The last gear of a toy car's wheel drive sits on the inner end of a 3 mm knurled steel half-shaft and must pass 59 mN m to it without a key or screw. Positions along the shaft count from the car's middle plane. The driving pinion is acetal, module 0.5, 20 degrees, profile shift +0.25, with 10 teeth from 7.4 to 11.95 mm, on an axis 9.92 mm away, and the reduction is 3:1. A neighbouring wheel, which ends at 7.4 mm, comes within 2.1 mm of the shaft's axis. The bearing's wall begins at 15.9 mm, and from 12.2 to 15.4 mm another wall stands 4.1 mm from the shaft's axis. The shaft's end belongs at 9.1 mm. Output is 400,000 gears a year.

Three to one from ten teeth means 30. The tooth force is 59 / 7.5 = 8 N, light enough for moulded nylon, and PA6 runs well against the acetal pinion. The teeth are 3.2 mm wide, from 8.1 to 11.3 mm, inside the pinion's length and 0.7 mm clear of the neighbouring wheel.

The torque passes through a press fit on the knurl, so the gear needs length there. A hub 6 mm across runs on to 15.6 mm: it clears the side wall by 1.1 mm and leaves 0.3 mm of float before the bearing. The 2.92 mm bore takes in 6.5 mm of the shaft.

That bore is blind. Its floor at 9.1 mm stops the shaft, so the press sets the depth without a gauge. The gate lies on the flat face in a 0.6 mm well, which keeps its stub below the surface.

The model, in build123d:

```python
"""Output gear."""

import math
from build123d import *

DRAFT = 1  # degrees
RIB_DRAFT = 0.6  # degrees
SIDES = (-1, 1)
GATE_SINK, GATE_ROOM = 0.6, 0.7
OUTPUT_GATE = 1.2
OUTPUT_GATE_AT = (4, 0)
MODULE, PRESSURE_ANGLE, BACKLASH, SHIFT = 0.5, 20, 0.1, 0.25
TEETH = [(8, 28), (10, 30), (10, 30)]  # pinion and wheel of each stage from the motor: 31.5 to 1
OUTPUT_Y, OUTPUT_HUB = (8.1, 11.3, 15.6), 6  # wheel, hub, end
SHAFT_BORE = 2.92
SHAFT_Y = (9.1, 54)
SHAFT_CHAMFER = 0.3


def slope(degrees):
    return math.tan(math.radians(degrees))


def outline(points, z=0, inset=0):
    """A closed wire at height z through corners (x, y) or (x, y, radius), moved inward by inset."""
    at = [Vector(p[0], p[1], z) for p in points]
    turn = math.copysign(1, sum(a.X * b.Y - a.Y * b.X for a, b in zip(at, at[1:] + at[:1])))
    ends = []
    for k, p in enumerate(at):
        a, b = (p - at[k - 1]).normalized(), (at[(k + 1) % len(at)] - p).normalized()
        p += Vector(-a.Y - b.Y, a.X + b.X) * (turn * inset / (1 + a.dot(b)))
        if len(points[k]) < 3 or not points[k][2]:
            ends.append((p, p, a))
            continue
        radius = max(points[k][2] - inset * turn * math.copysign(1, a.cross(b).Z), 0.2)
        reach = radius * slope(a.get_angle(b) / 2)
        ends.append((p - a * reach, p + b * reach, a))
    edges = []
    for (start, end, way), after in zip(ends, ends[1:] + ends[:1]):
        if start != end:
            edges.append(Edge.make_tangent_arc(start, way, end))
        edges.append(Edge.make_line(end, after[0]))
    return Wire(edges)


def rod(d, start, end, draft=0):
    """A round boss or hole, d across at its start; it narrows toward its end by the draft."""
    way = Vector(end) - Vector(start)
    plane = Plane(start, z_dir=way)
    if draft:
        return Solid.make_cone(d / 2, d / 2 - way.length * slope(draft), way.length, plane)
    return Solid.make_cylinder(d / 2, way.length, plane)


def post(d, at, z0, z1, draft=RIB_DRAFT):
    return rod(d, (*at, z0), (*at, z1), draft)


def turned(points):
    """An outline in radius and z, revolved about z."""
    return Solid.revolve(Plane.XZ * Face(outline(points)), 360, Axis.Z)


def bore(d, z0, z1, lead=0.2):
    """A bore with a lead-in at z0."""
    return turned([(0, z0), (d / 2 + lead, z0), (d / 2, z0 + math.copysign(lead, z1 - z0)), (d / 2, z1), (0, z1)])


def gate_well(gate, at, z):
    """The well round a gate that wide, sunk into the face at z."""
    return post(gate + 2 * GATE_ROOM, at, z, z + GATE_SINK, 20)


def teeth(count, z0, z1):
    """A spur gear whose flanks are arcs through the involute. A wheel is shifted in, thinned by the backlash, and has a tooth on +x; a pinion is shifted out and has a gap there."""
    shift, angle = SHIFT if count < 17 else -SHIFT, math.radians(PRESSURE_ANGLE)
    pitch = MODULE * count / 2
    base, root, tip = pitch * math.cos(angle), pitch + MODULE * (shift - 1.25), pitch + MODULE * (shift + 1)
    involute = lambda r: math.tan(a := math.acos(min(base / r, 1))) - a
    half = lambda r: (MODULE * (math.pi / 2 + 2 * shift * math.tan(angle)) - BACKLASH * (shift < 0)) / (2 * pitch) + involute(pitch) - involute(r)
    start, edges = max(base, root), []
    for k in range(count):
        at = lambda r, side, k=k: Vector(r, 0, z0).rotate(Axis.Z, 360 * (k + (shift > 0) / 2) / count + side * math.degrees(half(r)))
        flank = [start, (start + tip) / 2, tip]
        edges += [Edge.make_three_point_arc(*(at(r, side) for r in flank)) for side in SIDES]
        edges += [Edge.make_line(at(root, side), at(start, side)) for side in SIDES if start > root]
        edges += [Edge.make_line(at(tip, -1), at(tip, 1)), Edge.make_line(at(root, 1), at(root, -1, k + 1))]
    return Solid.extrude(Face(Wire(edges)), (0, 0, z1 - z0))


wheel, hub, end = OUTPUT_Y
with BuildPart() as gear:
    add([teeth(TEETH[2][1], wheel, hub), post(OUTPUT_HUB, (0, 0), hub, end, DRAFT)])
    add([bore(SHAFT_BORE, end, SHAFT_Y[0], SHAFT_CHAMFER), gate_well(OUTPUT_GATE, OUTPUT_GATE_AT, wheel)], mode=Mode.SUBTRACT)

result = gear.part
```
